A robotic hand's thumb has to come out of the palm as one unit, and this piece is its root, carrying the first hinge. Measured from the hinge axis, with x along the straight thumb and y toward the palm side, it stands in a socket 14.4 mm square that spans y −5.4 to 9 and ends at x −20, and a 2.2 mm screw enters from the palm side at x −16; the thumb's bone has a fork 9 mm wide inside, cut to 5.3 mm radius, with a 3 mm steel pin pressed into it, and swings 63° toward the palm side from a stop at straight. A 0.6 mm cord in a 2 mm liner passes the axis at y 6 and pulls up to 23 N, the liner ending at x −12, while an elastic strip is screwed to the back at x −12, where a recess in the socket's wall, 9 mm wide and running from x −17 to the mouth, gives strip and screw head room back to y −9.5; ten are needed a year.

The piece is a plug and a hinge tongue in one, printed in PETG on its back so that the layers run along the tongue.

The plug is 14 mm square and about 15 long, and its end lies 20 mm from the hinge axis, so it slides into its socket and can't turn. The lock screw draws it against the palm-side face. I set that screw 4.3 mm off centre, where its pilot hole clears the liner's hole by 2.2 mm.

The tongue is 8.4 mm wide, which leaves 0.3 mm on each side in the fork, and its round end has a 5 mm radius. The pin runs in a drilled 3.1 mm bore. A square shoulder at the back stops the thumb at straight, and the palm side slopes away by half of the 63°; the bone's own face gives the other half.

The liner enters a 2.4 mm hole and stops at a step. From there the cord runs in a 1.5 mm hole with a blunted edge, since it bends there at every stroke. The strip's screw hole is 7 mm deep and ends 2.8 mm short of the liner's hole.

CAD program (FreeCAD, mm):

```python
"""Thumb base. A square plug with the thumb's first tongue; it stands in the top of the palm."""

import math
import FreeCAD as App
import Part
from FreeCAD import Vector

PLAY = 0.3  # between printed faces that move or pass
FIT = 0.2  # on each side, between printed faces that are pushed together
LEAD = 0.4  # lead-in chamfers
PILOT = {2: 1.6, 2.2: 1.8, 2.9: 2.3}  # for thread-forming screws
PILOT_L = 8
KNUCKLE_R = 5  # the axis lies this far inside the back
TONGUE_W = 8.4
PIN_BORE = 3.1
CHANNEL_D = 1.5
MOUTH_D, MOUTH_L = 1.2, 1  # each channel leaves its V square to the face, so the tendon bends over a blunt edge
LINER_D = 2
LINER_END = 12
STRIP_ROOT = 12  # from the first axis back to the screw
STRIP_PILOT_L = 7

THUMB_SWEEPS = (63, 85)  # what each hinge can do
THUMB_EYES = (6, 4.5)  # the channel passes each axis this far on the palm side: the root pulls hardest, so the digit wraps
PLUG_W, PLUG_L = 14, 20  # the thumb's base in its socket
LOCK_AT = (-16, 12.5, 4.3)  # seat of the screw that locks the base, from the thumb's first axis
X = Vector(1, 0, 0)
Y = Vector(0, 1, 0)
Z = Vector(0, 0, 1)


def bore(at, down, d, depth, lead=LEAD):
    """A hole with a lead-in, down from its place."""
    if not lead:
        return Part.makeCylinder(d / 2, depth, at, down)
    cone = Part.makeCone(d / 2 + lead, d / 2, lead, at, down)
    return cone.fuse(Part.makeCylinder(d / 2, depth - lead, at + down * lead, down))


def slope(sweep):
    """How far a face of a hinge's V leans from the axis, per mm of depth."""
    return math.tan(math.radians(sweep / 2))


def shoulder_room(sweep, reach=30):
    """What a joint takes from the piece that carries its tongue: a stop face at the back, half the V."""
    outline = [(-KNUCKLE_R, -reach), (reach, -reach), (reach, reach), (-reach * slope(sweep), reach), (0, 0), (-KNUCKLE_R, 0)]
    points = [Vector(x, y, -PLUG_W) for x, y in outline]
    room = Part.Face(Part.makePolygon(points + points[:1])).extrude(Z * (2 * PLUG_W))
    return room.fuse(Part.makeCylinder(KNUCKLE_R + PLAY, 2 * PLUG_W, Vector(0, 0, -PLUG_W)))


def tongue(sweep):
    """The round end over which the strip stretches, with the web that carries it."""
    lean = math.radians(sweep / 2)
    web, rise = KNUCKLE_R + 2, (KNUCKLE_R + 1) * math.cos(lean)
    edge = TONGUE_W / 2
    back = Vector(0, -KNUCKLE_R, -edge)
    front = Vector(-KNUCKLE_R * math.sin(lean), KNUCKLE_R * math.cos(lean), -edge)
    round_end = Part.Arc(back, Vector(KNUCKLE_R, 0, -edge), front).toShape()
    sides = Part.makePolygon([
        front,
        Vector(-rise * slope(sweep), rise, -edge),
        Vector(-web, rise, -edge),
        Vector(-web, -KNUCKLE_R, -edge),
        back,
    ])
    body = Part.Face(Part.Wire([round_end] + sides.Edges)).extrude(Z * TONGUE_W)

    # lead-in on the end that enters the fork
    for side in (-1, 1):
        corners = [
            Vector(KNUCKLE_R - 2 * LEAD, 0, side * (edge + LEAD)),
            Vector(KNUCKLE_R + LEAD, 0, side * (edge - 2 * LEAD)),
            Vector(KNUCKLE_R + LEAD, 0, side * (edge + LEAD)),
        ]
        profile = Part.Face(Part.makePolygon(corners + corners[:1]))
        body = body.cut(profile.revolve(Vector(0, 0, 0), Z, 80))

    return body.cut(Part.makeCylinder(PIN_BORE / 2, TONGUE_W, Vector(0, 0, -edge)))


def edge_x(eye, sweep):
    """How far from its axis a tendon bends out of the channel."""
    return (eye + CHANNEL_D / 2) * slope(sweep) + MOUTH_L / math.cos(math.radians(sweep / 2))


def mouth(eye, sweep):
    """Blunts the channel's edge in the face before an axis."""
    lean = math.radians(sweep / 2)
    out = Vector(math.cos(lean), math.sin(lean), 0)  # square to the face
    up = Vector(-math.sin(lean), math.cos(lean), 0)  # along the face
    edge = Vector(-edge_x(eye, sweep), eye + CHANNEL_D / 2, 0)
    start = edge + out * (2.5 * MOUTH_L) - up * (MOUTH_D / 2)
    return Part.makeCylinder(MOUTH_D / 2, 3 * MOUTH_L, start, out * -1)


PLUG_FACE = PLUG_W - KNUCKLE_R

part = Part.makeBox(PLUG_L, PLUG_W, PLUG_W, Vector(-PLUG_L, -KNUCKLE_R, -PLUG_W / 2))
part = part.makeChamfer(2 * LEAD, [e for e in part.Edges if e.CenterOfMass.x < -PLUG_L + 0.01])
part = part.cut(shoulder_room(THUMB_SWEEPS[0]))
part = part.fuse(tongue(THUMB_SWEEPS[0])).removeSplitter()

channel = Vector(-PLUG_L, THUMB_EYES[0], 0)
part = part.cut(bore(channel, X, LINER_D + 2 * FIT, PLUG_L - LINER_END))
part = part.cut(bore(channel, X, CHANNEL_D, PLUG_L + KNUCKLE_R, lead=0))
part = part.cut(mouth(THUMB_EYES[0], THUMB_SWEEPS[0]))
part = part.cut(bore(Vector(-STRIP_ROOT, -KNUCKLE_R, 0), Y, PILOT[2.2], STRIP_PILOT_L))
part = part.cut(bore(Vector(LOCK_AT[0], PLUG_FACE, LOCK_AT[2]), Y * -1, PILOT[2.2], PILOT_L))

result = part.removeSplitter()
Part.show(result)
```
